When someone hauls a pool robot up by its cable, the pull of 160 N has to stop at the deck and not at the plug inside. This part is the threaded half of a two-piece grip under the deck.

The 8 mm cable runs in a rubber sleeve 11.4 mm across, with at least 17 mm of straight length to hold. The sleeve belongs to a grommet in a 23 mm hole, and the grip sits right under the grommet's lower lip. The deck is 2.5 mm thick and rises about 17° toward the rear there. The hole runs plumb through it, the sleeve stands square to it, and the grip lies fore and aft. The opposite half meets this one on the cable's centre plane. It has a 10.8 mm saddle and 3.3 mm holes 10 mm to each side of the cable, and leaves 3 mm under the heads of 2.9 × 9.5 screws. Always wet, chlorinated; 50,000 pieces a year.

Rubber between the halves does the gripping. The saddle is 10.8 mm across, so closing the joint squeezes the sleeve's 1.7 mm wall by 0.3 mm, or 18%. At about 5 MPa stiffness that is 0.9 MPa on 427 mm² of cable, some 380 N, and a friction of 0.5 holds about 190 N. The margin over 160 N is small, so it needs a pull test.

The block is 29 mm long across the cable. If the rubber lip gives way, its ends still catch the deck, though not evenly. Along the slope the plumb hole is 24 mm long, and at the deck's underside its middle lies 0.8 mm ahead of the cable's. So the front end laps the deck by about 1.7 mm and the rear end by 3.2 mm.

It is moulded in PP, which doesn't mind chlorine and lets the screws form their own threads. They enter 6.5 mm into pilot holes that run right through the 7.5 mm height. Pockets beside the screws keep the walls thin, so the block doesn't sink.

The part in build123d (millimetres):

```python
"""Cable clamp. The cable runs along y, with the deck toward +y; z = 0 is the joint between the halves."""

from math import acos, radians, sin, tan
from build123d import *

Y = Vector(0, 1, 0)
Z = Vector(0, 0, 1)
DRAFT = 1.0
RIB_DRAFT = 0.6
SMALL = (2.9, 2.3, 3.3, 6.4)
SLEEVE_D = 11.4
CLAMP_SCREW = 10
CLAMP_HEIGHT = 7.5
CLAMP_GRIP = 17


def outline(points, r=0):
    """A flat face through points (x, y) or (x, y, corner radius), looking up."""
    if sum(a[0] * b[1] - a[1] * b[0] for a, b in zip(points, [*points[1:], points[0]])) < 0:
        points = points[::-1]
    corners = []
    for before, here, after in zip([points[-1], *points], points, [*points[1:], points[0]]):
        p, radius = Vector(*here[:2]), here[2] if len(here) > 2 else r
        u, v = (Vector(*before[:2]) - p).normalized(), (Vector(*after[:2]) - p).normalized()
        half = acos(max(-1, min(1, u.dot(v)))) / 2
        if radius and half < 1.56:
            back = radius / tan(half)
            corners.append((p + u * back, p + (u + v).normalized() * (radius / sin(half) - radius), p + v * back))
        else:
            corners.append((p,))
    edges = []
    for corner, following in zip(corners, [*corners[1:], corners[0]]):
        if len(corner) > 1:
            edges.append(Edge.make_three_point_arc(*corner))
        if (corner[-1] - following[0]).length > 1e-6:
            edges.append(Edge.make_line(corner[-1], following[0]))
    return Face(Wire(edges))


def prism(face, start, end, draft=0, plane=Plane.XY):
    """A face pulled from one level of a plane to another, narrowing on its way by the draft."""
    solid = Solid.extrude(face.moved(Location((0, 0, start))), Z * (end - start))
    if draft:
        sides = [f for f in solid.faces() if abs(f.normal_at().Z) < 0.5]
        solid = solid.draft(sides, Plane((0, 0, start), z_dir=Z * (end - start)), draft)
    return solid.moved(plane.location)


def block(x0, x1, y0, y1, z0, z1, draft=0, r=0):
    """A block that stands on z0 and narrows toward z1."""
    return prism(outline([(x0, y0), (x1, y0), (x1, y1), (x0, y1)], r), z0, z1, draft)


def peg(at, d, length, way=Z, draft=RIB_DRAFT):
    """A round boss, or the core pin of a hole: d across where it starts, narrowing by the draft."""
    plane = Plane(at, z_dir=way)
    if not draft:
        return Solid.make_cylinder(d / 2, length, plane)
    return Solid.make_cone(d / 2, d / 2 - length * tan(radians(draft)), length, plane)


def pilot(at, screw, depth, way=Z):
    """The cored hole in which a screw forms its thread."""
    return peg(Vector(at) - Vector(way) * 0.01, screw[1] + 0.15, depth, way)


def pair(*solids):
    """These, and their like on the other side of the cable."""
    return [*solids, *(s.mirror(Plane.YZ) for s in solids)]


def one(shape):
    solids = shape.solids()
    return solids[0] if len(solids) == 1 else Compound(solids)


def less(first, *others):
    return one(first.cut(*others))


def cut(*solids):
    add(list(solids), mode=Mode.SUBTRACT)


def clamp_half():
    """The halves are screwed onto the grommet's sleeve under the deck, and take the cable's pull; pockets beside the screws core them out."""
    end = CLAMP_GRIP / 2
    pockets = pair(*[block(6.8, 16, way * 3.8, way * (end - 1.8), CLAMP_HEIGHT + 0.1, 2.6, DRAFT) for way in (1, -1)])
    return less(block(-14.5, 14.5, -end, end, 0, CLAMP_HEIGHT, DRAFT, 1), peg((0, -CLAMP_GRIP, 0), SLEEVE_D - 0.6, 2 * CLAMP_GRIP, Y, 0), *pockets)


with BuildPart() as clamp:
    add(clamp_half())
    cut(*pair(pilot((CLAMP_SCREW, 0, 0), SMALL, CLAMP_HEIGHT + 1)))

result = clamp.part
```
